In a walking robot, this part hangs the left leg's two struts from the drive that turns the leg about the vertical. Twenty are needed a year.

Datum: centre of the drive's downward output face; x outboard, y rearward, z up.

- Drive: a spigot 50 mm in diameter and 3 high; eight M6 threads on a 70 mm circle, the nearest 22.5° from the rearward line; a 5 mm dowel standing 5 proud at y = 35.
- Front strut: 18 mm in diameter, its axis from (-1, 17, -17) to (48, 43, -150).
- Rear strut: the same diameter, from (12, 56, -17) to (48, 66, -150).
- Each strut has a 6 mm cross hole along y at its upper point, and ends 9 mm beyond it.
- Load: 0.9 kN of weight, with up to 300 N m about x and 67 N m about z; the drive that tilts the leg sideways adds up to 3.6 kN, up or down, through the struts. This force acts at x = 19, y = 89, behind both struts, and so brings up to 320 N m more about x.
- The drive's screws go in from below.

The two struts lean differently, by about 23° and 16°, and both must line up with a block 133 mm further down. One solid piece fixes their directions best, so I mill the hub from a block of 7075 and ream both slanted seats in a jig.

A disc 84 mm across and 12 thick lies on the drive's face, with a bore for the spigot and a hole for the dowel. Round the struts it deepens to 28 mm. The bosses have a radius of 18, which leaves 9 mm of wall beside each strut at its pin. Beside the front strut two screw ways cut into this wall: 4.7 mm stays at the pin, and only 1.1 at the underside.

The cross-pin holes enter from the front and from the rear. They are 33 deep: 9 of wall, 18 of strut and 6 beyond, so each pin bears on both sides. They are reamed 0.03 under size for a press fit.

The M6 heads sink 6.5 mm into the disc. Where a boss covers a screw, a 12 mm way lets head and key through. All eight screws go in before the front strut, which then covers one of them.

The model, in CadQuery:

```python
"""Left hip hub. The origin lies 19 outboard, 15 rearward and 150 below the centre of the drive's face; the axes run as in the brief."""

import math
import cadquery as cq

LEAD = 0.5
PRESS = 0.03
CLEAR = {2: 2.4, 2.5: 2.9, 3: 3.4, 4: 4.5, 5: 5.5, 6: 6.6, 8: 9}
SINK = {2.5: 5.2, 3: 6.2, 4: 8, 5: 9.5, 6: 11}  # counterbores, 0.5 deeper than the head
HIP_X, HIP_Y, HIP_Z = 125, -15, 835  # the yaw axis
ROLL_X = 144
ROLL_Z = 793
WALL = 12
OUTPUT_R, SPIGOT, OUTPUT_CIRCLE, OUTPUT_SCREW, OUTPUT_COUNT, DOWEL = 42, 50, 70, 6, 8, 5
SPIGOT_HEIGHT = 3
STRUT = 18
STRUT_PIN = 6
STRUTS = {"front": ((-20, 2, 133), (29, 28, 0)), "rear": ((-7, 41, 133), (29, 51, 0))}  # where the upper and the lower cross pin pass
YAW_FACE, HUB, HUB_BOSS, HUB_PIN_DEPTH = 108, 28, 18, 33


def belt(a, b, z0, z1):
    """A plate from z0 to z1 whose edge runs round two wheels (u, v, r)."""
    heading = math.atan2(b[1] - a[1], b[0] - a[0])
    lean = math.acos((a[2] - b[2]) / math.dist(a[:2], b[:2]))

    def on(wheel, angle):
        return wheel[0] + wheel[2] * math.cos(angle), wheel[1] + wheel[2] * math.sin(angle)

    return (
        cq.Workplane("XY", origin=(0, 0, z0))
        .moveTo(*on(a, heading - lean))
        .lineTo(*on(b, heading - lean))
        .threePointArc(on(b, heading), on(b, heading + lean))
        .lineTo(*on(a, heading + lean))
        .threePointArc(on(a, heading + math.pi), on(a, heading - lean))
        .close()
        .extrude(z1 - z0)
    )


def strut_seat(which):
    """The strut's bore, from the lower cross pin up through the hub."""
    top, foot = map(cq.Vector, STRUTS[which])
    return (
        cq.Workplane(cq.Plane(origin=foot, normal=top - foot))
        .circle(STRUT / 2)
        .extrude((top - foot).Length + 30)
    )


def screw_holes(d, depth):
    """Holes on the output's bolt circle, which leaves the top free for the dowel."""
    return (
        cq.Workplane("XY", origin=(x, y, z - WALL))
        .polarArray(OUTPUT_CIRCLE / 2, 180 / OUTPUT_COUNT, 360, OUTPUT_COUNT)
        .circle(d / 2)
        .extrude(depth)
    )


# the centre of the yaw drive's face
x, y, z = HIP_X - ROLL_X, HIP_Y, HIP_Z - ROLL_Z + YAW_FACE
front, rear = STRUTS["front"][0], STRUTS["rear"][0]
bosses = [(*top[:2], HUB_BOSS) for top in (front, rear)]

hub = belt((x, y, OUTPUT_R), bosses[1], z - WALL, z).union(belt(*bosses, z - HUB, z))

# A bore with a lead-in at its mouth.
depth = SPIGOT_HEIGHT + 1.5
spigot = (
    cq.Workplane("XZ", origin=(x, y, z))
    .polyline([(0, 0), (SPIGOT / 2 + LEAD, 0), (SPIGOT / 2, -LEAD), (SPIGOT / 2, -depth), (0, -depth)])
    .close()
    .revolve(360, (0, 0, 0), (0, 1, 0))
)
hub = hub.cut(spigot)

# Counterbored holes for cap screws, with room for the heads beside the bosses
hub = hub.cut(screw_holes(CLEAR[OUTPUT_SCREW], WALL))
hub = hub.cut(screw_holes(SINK[OUTPUT_SCREW], OUTPUT_SCREW + 0.5))
hub = hub.cut(screw_holes(SINK[OUTPUT_SCREW] + 1, -HUB))

dowel = (
    cq.Workplane("XY", origin=(x, y + OUTPUT_CIRCLE / 2, z))
    .circle((DOWEL + 0.1) / 2)
    .extrude(-(DOWEL + 1))
)
hub = hub.cut(dowel)

for which in STRUTS:
    hub = hub.cut(strut_seat(which))

# The two cross pins' holes, from the front and from the rear of the boss
for top, way in ((front, -1), (rear, 1)):
    pin = (
        cq.Workplane("XZ", origin=(top[0], top[1] + way * HUB_BOSS, top[2]))
        .circle((STRUT_PIN - PRESS) / 2)
        .extrude(way * HUB_PIN_DEPTH)
    )
    hub = hub.cut(pin)

result = hub
```
